Beside the upper axis's base, three 4 mm lines come up from the axis below and go on to a rolling loop. This tray supports them; 40 a year.

Datum, mm: the base's foot side is x 0, its middle y 0, its underside z 0. The tray lies toward -x.

- Foot: M4 threads at z 13.5, y ±55, ±165 and ±275.
- The carriage beneath, top at z 0, ends at y 186.
- A moving keeper sweeps x -64 to -6 along the whole length, from z 6.5 up.
- Cable guide on top, x -111 to -66, y -221 to -36, 0.45 kg: M3 posts at (-71.5, -161) and (-71.5, -71).
- Clamps, 44 x 10 x 6, on M3 posts 36 apart: one underneath at (-44, 210), its lines leaving toward -x; two on top at (-89, 162) and (-89, 55), lines along y.

Posts need 4.2 holes. Cleanroom, no paint.

The tray has to slip between a carriage below and a keeper sweeping 6.5 mm above it. Flat sheet with one flange does that: 5052-H32, laser-cut, bent and anodised.

- **Floor:** 2.66 mm thick and 0.5 mm above the carriage, so its top is at z 3.2 and the keeper clears it by 3.3 mm.
- **Flange:** 20 mm high, with six holes for the foot's M4 threads. With button heads it takes 2.66 + 2.2 = 4.9 mm of the 6 mm beside the keeper.
- **Notch:** the corner beyond y 169 and x -51 is cut away, so that the lines can turn up from below and run forward over the floor.
- **Tongue:** the 51 mm strip left beside the notch carries the lower clamp underneath. On top, a 6 mm clamp would be struck by the keeper.
- **Posts:** eight 4.2 mm holes. Those for parts on top lie outside the keeper's sweep. The two at x -107 set the floor's width: a clinched M3 post wants about 6 mm to the edge, or the edge bulges and the post holds less. A floor flush with the cable guide, at x -111, would leave them only 4 mm, so it goes 2 mm further, out to x -113.

The part in CadQuery (millimetres):

```python
"""Tray. x and y are the brief's; z 0 is the floor's underside, 0.5 above the base's."""

import cadquery as cq

TRAY_T = 2.66
FOOT_W = 150
CAR_W = 278
GUIDE_W = 47
LOWER_Y = -221
STANDOFF_X = -7.5
STANDOFF_Y = (60, 150)
STANDOFF_D = 4.2
CLAMP_X = -25
CLAMP_PITCH = 36
GUIDE_OUT = (CAR_W - FOOT_W) / 2 + GUIDE_W  # outer side of the cable guide
TRAY_W = GUIDE_OUT + 2  # leaves the outer clamp posts 6 to the edge
TRAY_Y = 288
TRAY_R = 8
FLANGE_H, TRAY_SCREW_Y, TRAY_SCREW_Z = 20, range(-275, 276, 110), 13
RUN_X = CLAMP_X + GUIDE_W - GUIDE_OUT
FEED_X = -135
TRAY_REAR, TONGUE_X, CLAMP_INSET, TRAY_CLAMP_Y = 169, -51, 7, 55
PANEL_R = 3
CLEAR = {3: 3.4, 4: 4.5, 5: 5.5, 6: 6.6}
SIDES = (-1, 1)

STANDOFFS = [(GUIDE_W - GUIDE_OUT + STANDOFF_X, LOWER_Y + y) for y in STANDOFF_Y]
TRAY_CLAMPS = [(RUN_X, y) for y in (TRAY_REAR - CLAMP_INSET, TRAY_CLAMP_Y)]  # the two on top
CLAMP_HOLES = [
    *[(TONGUE_X + CLAMP_INSET, FOOT_W / 2 - FEED_X + s * CLAMP_PITCH / 2) for s in SIDES],
    *[(x + s * CLAMP_PITCH / 2, y) for x, y in TRAY_CLAMPS for s in SIDES],
]


def tray_floor():
    """Floor and flange of the tray that is being built."""
    bend = 2 * TRAY_T
    floor = (
        cq.Workplane("XZ")
        .moveTo(-TRAY_W, 0)
        .lineTo(-bend, 0)
        .tangentArcPoint((0, bend), relative=False)
        .lineTo(0, FLANGE_H)
        .lineTo(-TRAY_T, FLANGE_H)
        .lineTo(-TRAY_T, bend)
        .tangentArcPoint((-bend, TRAY_T), relative=False)
        .lineTo(-TRAY_W, TRAY_T)
        .close()
        .extrude(TRAY_Y, both=True)
        .edges("|Z").edges("<X")
        .fillet(TRAY_R)
    )
    screws = (
        cq.Workplane("YZ")
        .pushPoints([(y, TRAY_SCREW_Z) for y in TRAY_SCREW_Y])
        .circle(CLEAR[4] / 2)
        .extrude(-TRAY_T)
    )
    return floor.cut(screws)


def tray_notch():
    """The corner that is cut away, through which the lines come up."""
    out, rear = -TRAY_W - TRAY_R, TRAY_Y + TRAY_R
    corners = [(-TRAY_W, TRAY_REAR), (TONGUE_X, TRAY_REAR), (TONGUE_X, TRAY_Y)]
    return (
        cq.Workplane("XY")
        .polyline([(-TRAY_W, 0), *corners, (0, TRAY_Y), (0, rear), (out, rear), (out, 0)])
        .close()
        .extrude(TRAY_T)
        .edges("|Z")
        .edges(cq.selectors.BoxSelector(
            (-TRAY_W - PANEL_R, TRAY_REAR - PANEL_R, -TRAY_T),
            (TONGUE_X + PANEL_R, TRAY_Y + PANEL_R, 2 * TRAY_T),
        ))
        .fillet(PANEL_R)
    )


standoff_holes = (
    cq.Workplane("XY")
    .pushPoints(STANDOFFS + CLAMP_HOLES)
    .circle(STANDOFF_D / 2)
    .extrude(TRAY_T)
)
tray = tray_floor().cut(tray_notch()).cut(standoff_holes)

result = tray
```
